A robot's hollow arm slides over a fixed carriage inside it. Design the carriage's base. Positions are (x, y) from the motor shaft's axis, y rearward; heights are above the motor's face.

- Motor, hanging below: 10 mm pilot, three M2.5 threads on a 17 mm circle. A pinion starts at 6.5 mm.
- Four rollers below, at (±20, −91) and (±20, 1): eccentric M4 studs, 8 mm long, with nuts 3.2 mm high on top. The front pair presses down with 90 N, the rear pair up with 60 N.
- Bracket below, 24 mm wide, from y −59 to −12: M4 threads at (±5, −52) and (±5, −21).
- A flat cable rises at (−13.5, −19.5) through a bush for an 18 × 5 mm slot.
- Position switch on top: M2.5 at (−8, −95).
- Room: 53.6 mm between the arm's rails. A rack housing passes over the right-hand nuts at 8.9 mm. Buffers 334 mm apart must allow 215 mm of travel.
- Yearly need: 100.

Motor, rollers and bracket meet one level face, so this is a flat plate, milled from 6061-T6 with every recess on its upper side. It measures 52 × 114 × 6 mm: 0.8 mm clear of each rail, and short enough for 220 mm of travel, with its own ends meeting the buffers.

Strength is no issue. The front rollers bend it at the bracket with 90 N × 32 mm = 2.9 N m, about 9 MPa. The thickness comes from the pinion, which starts 0.5 mm above the plate, and from the motor's sunk screw heads, which keep 3.2 mm of metal under them.

On a plain 6 mm plate the roller nuts would reach 9.2 mm: past the studs' ends and into the rack housing. So each sits in a notch 2 mm deep, open to the plate's edge for a spanner. That puts its top at 7.2 mm. The bracket's screws are countersunk and lie flush.

The model, in OpenSCAD:

```openscad
// Y carriage, the base inside the arm. Here the motor shaft's axis lies at x = 0, y = 109, and the motor's face at z = 103.

$fn = 96;
eps = 0.01;

CLEARANCE = [[2, 2.4], [2.5, 2.9], [3, 3.4], [4, 4.5], [5, 5.5], [6, 6.6]];
COUNTERBORE = [[2, 4.2], [2.5, 5], [3, 6], [4, 8]];
SUNK = 0.3;  // a cap screw's head lies this far under the face
MOTOR_BOSS = 10;
MOTOR_PCD = 17;
ROLLER_STUD = 4;
FLAT_SLOT = [5, 18];
BRACKET_PAD = [for (x = [-5, 5], y = [57, 88]) [x, y]];

width = 52;
ys = [7, 121];
under = 103;
top = 109;

Y_ROLLER_X = 20;
Y_ROLLER_Y = [18, 110];
Y_NUT_SUNK = 2;  // the rollers' nuts lie in notches, and pass under the arm's rack
Y_MOTOR = [0, 109];
Y_HALL = [-8, 14];
Y_CABLE = [-13.5, 89.5];
NUT_NOTCH = 12;

// all eccentric: the right two set the pinion's mesh, the left two the preload
Y_ROLLERS = [for (x = [-Y_ROLLER_X, Y_ROLLER_X], y = Y_ROLLER_Y) [x, y]];

// A rectangle between two opposite corners, with rounded corners.
module rect(from, to, r) {
    translate((from + to) / 2)
        offset(r) offset(delta = -r)
            square([abs(to.x - from.x), abs(to.y - from.y)], center = true);
}

// A hole from the top face down.
module bore(d, depth) {
    translate([0, 0, top - depth])
        cylinder(h = depth + eps, d = d);
}

module through(d) {
    bore(d, top - under + eps);
}

module countersink(d) {
    translate([0, 0, top - (d / 2 - 0.4)])
        cylinder(h = d / 2 - 0.4 + eps, r1 = 0.4, r2 = d / 2 + eps);
}

// Clearance holes; head: "cone" for ISO 10642, "cap" for a sunk ISO 4762.
module screw_hole(size, head) {
    through(lookup(size, CLEARANCE));
    if (head == "cone")
        countersink(2.24 * size);
    if (head == "cap")
        bore(lookup(size, COUNTERBORE), size + SUNK);
}

// Pilot bore and three sunk screw holes.
module motor_seat() {
    through(MOTOR_BOSS);
    for (a = [0, 120, 240])
        rotate(a + 180)
            translate([0, MOTOR_PCD / 2, 0])
                screw_hole(2.5, "cap");
}

// Open towards the plate's nearest corner.
module nut_notch(at) {
    outward = [sign(at.x), sign(at.y - (ys[0] + ys[1]) / 2)];
    translate([0, 0, top - Y_NUT_SUNK])
        linear_extrude(Y_NUT_SUNK + eps)
            rect(at - outward * NUT_NOTCH / 2, at + outward * width, 3.2);
}

// For a flat cable's bush, upright, with its length along y.
module flat_slot() {
    translate([0, 0, under - eps])
        linear_extrude(top - under + 2 * eps)
            rect(-FLAT_SLOT / 2, FLAT_SLOT / 2, 2);
}

module y_carriage() {
    difference() {
        translate([0, 0, under])
            linear_extrude(top - under)
                rect([-width / 2, ys[0]], [width / 2, ys[1]], 3);

        translate(Y_MOTOR) motor_seat();
        for (at = Y_ROLLERS) {
            translate(at) through(ROLLER_STUD + 0.1);
            nut_notch(at);
        }
        for (at = BRACKET_PAD)
            translate(at) screw_hole(4, "cone");
        translate(Y_HALL) through(2.5);
        translate(Y_CABLE) flat_slot();
    }
}

y_carriage();
```
